A 3 kg window glass loads its lifting gear with 5.1 N m at mid-travel. We want half to all of that balanced by a spring round the gear's pivot.

Datum: pivot axis and the floor of the plate's recess. With the glass shut, the pivot has a slot 2.4 mm wide and 15 mm long, at 111°, starting 0.3 mm above the floor. A fixed pin, 5.5 mm thick, stands 33 mm out at 8.5°; its 7 mm head begins 8.4 mm above the floor. The floor reaches 27 mm below the axis and 37 mm above it. The door panel is 10 mm up.

Lowering turns the pivot clockwise, 62.5° to mid-travel and 131.5° in all. The upper stop is 3.5° the other way, and the ends must stay seated there. Plan for 10,000 cycles, with grease, and 20,000 springs a year.

The room is flat and wide, which suits a spiral of flat strip. I take spring steel, 2.1 × 8 mm with rounded edges; 8 mm fits below the pin's head.

About five and a half turns give 627 mm of working length and 210,000 × 6.17 / 627 = 2.07 N m per radian. With 30° of preload the spring is wound 92.5° at mid-travel and gives 3.3 N m, 65% of the load. The preload also keeps both ends seated at the upper stop.

Fully lowered it gives 5.8 N m, and the mean bending stress is 6 × 5,800 / (8 × 2.1²) = 990 MPa. That needs hardened and tempered steel.

The inner end is a straight tail for the slot. The outer end is a loop 7.2 mm inside, which just passes over the pin's head. Both are bent while the strip is soft. The outer pull draws the coils to one side, so they are greased. The strip is blackened, as zinc plating could embrittle it.

The part in FreeCAD (millimetres):

```python
"""Spiral spring, drawn as fitted with the glass shut: it is already wound by its 30° of preload, so it must be coiled 30° more open than this.
The origin is on the pivot's axis at half the strip's width, 4.3 mm above the recess's floor."""

from math import asin, atan2, copysign, cos, degrees, hypot, radians, sin

import FreeCAD as App
import Part
from FreeCAD import Vector


def polar(radius, angle, centre=(0, 0)):
    return centre[0] + radius * cos(radians(angle)), centre[1] + radius * sin(radians(angle))


SLIP = 0.2
SLOT_ANGLE = 111
BAND_T = 2.1
BAND_W = 8
BAND_EDGE = 0.4
COILS, LEAN, FAR, FAR_PITCH = 5, 8, 13.5, 3.6  # it is coiled evenly; the anchor's pull draws the coils to one side, where they slide on each other
NEAR, NEAR_PITCH = 8.7, 2.45
HOOK_AT, HOOK_R, INNER_TAIL, LAST_R, OUTER_TAIL = 7, 3, 13.5, 27, 4
ANCHOR_R, ANCHOR_ANGLE, ANCHOR_HEAD = 33, 8.5, (7, 1.2)
ANCHOR_D = 5.5
LOOP_R = (ANCHOR_HEAD[0] + SLIP + BAND_T) / 2
LOOP_SHIFT = degrees((ANCHOR_HEAD[0] + SLIP - ANCHOR_D) / 2 / ANCHOR_R)  # the preload holds the loop under the anchor's head


def spiral_path():
    """The strip's centre line from the inner tail outward: a length for a straight, (radius, degrees) for a bend."""
    slot = SLOT_ANGLE - LEAN
    hook_x, hook_y = polar(HOOK_R, slot + 90, polar(HOOK_AT, slot))
    first = (hook_x ** 2 + (NEAR + hook_y) ** 2 - HOOK_R ** 2) / (2 * (NEAR + hook_y - HOOK_R))
    handover = degrees(atan2(hook_y + NEAR - first, hook_x)) % 360
    coils = [((NEAR + NEAR_PITCH * ((k + 1) // 2) + FAR + FAR_PITCH * (k // 2)) / 2, 180) for k in range(2 * COILS)]
    span_x, span_y = polar(ANCHOR_R, ANCHOR_ANGLE - LOOP_SHIFT - LEAN, (0, NEAR + COILS * NEAR_PITCH - LAST_R))
    span = hypot(span_x, span_y)
    leave = degrees(atan2(span_y, span_x) + asin((LAST_R + LOOP_R) / span))
    return [INNER_TAIL, (HOOK_R, handover + 90 + LEAN - SLOT_ANGLE), (first, 270 - handover), *coils, (LAST_R, leave),
            (span ** 2 - (LAST_R + LOOP_R) ** 2) ** 0.5, (LOOP_R, -180 - LEAN - leave), OUTER_TAIL]


start = polar(HOOK_AT - INNER_TAIL, SLOT_ANGLE)
at, way = start, SLOT_ANGLE
path = []
for move in spiral_path():
    begin = Vector(*at)
    if isinstance(move, tuple):
        radius, turn = move
        side = copysign(90, turn)
        centre = polar(radius, way + side, at)
        middle = polar(radius, way - side + turn / 2, centre)
        at = polar(radius, way - side + turn, centre)
        path.append(Part.Arc(begin, Vector(*middle), Vector(*at)).toShape())
        way += turn
    else:
        at = polar(move, way, at)
        path.append(Part.LineSegment(begin, Vector(*at)).toShape())

core_w, core_t = BAND_W - 2 * BAND_EDGE, BAND_T - 2 * BAND_EDGE
band = Part.makePlane(core_w, core_t, Vector(-core_w / 2, -core_t / 2, 0)).makeOffset2D(BAND_EDGE).Wires[0]
band.rotate(Vector(0, 0, 0), Vector(0, 1, 0), 90)
band.rotate(Vector(0, 0, 0), Vector(0, 0, 1), SLOT_ANGLE)
band.translate(Vector(*start))

result = Part.Wire(path).makePipeShell([band], True, False).removeSplitter()
Part.show(result)
```
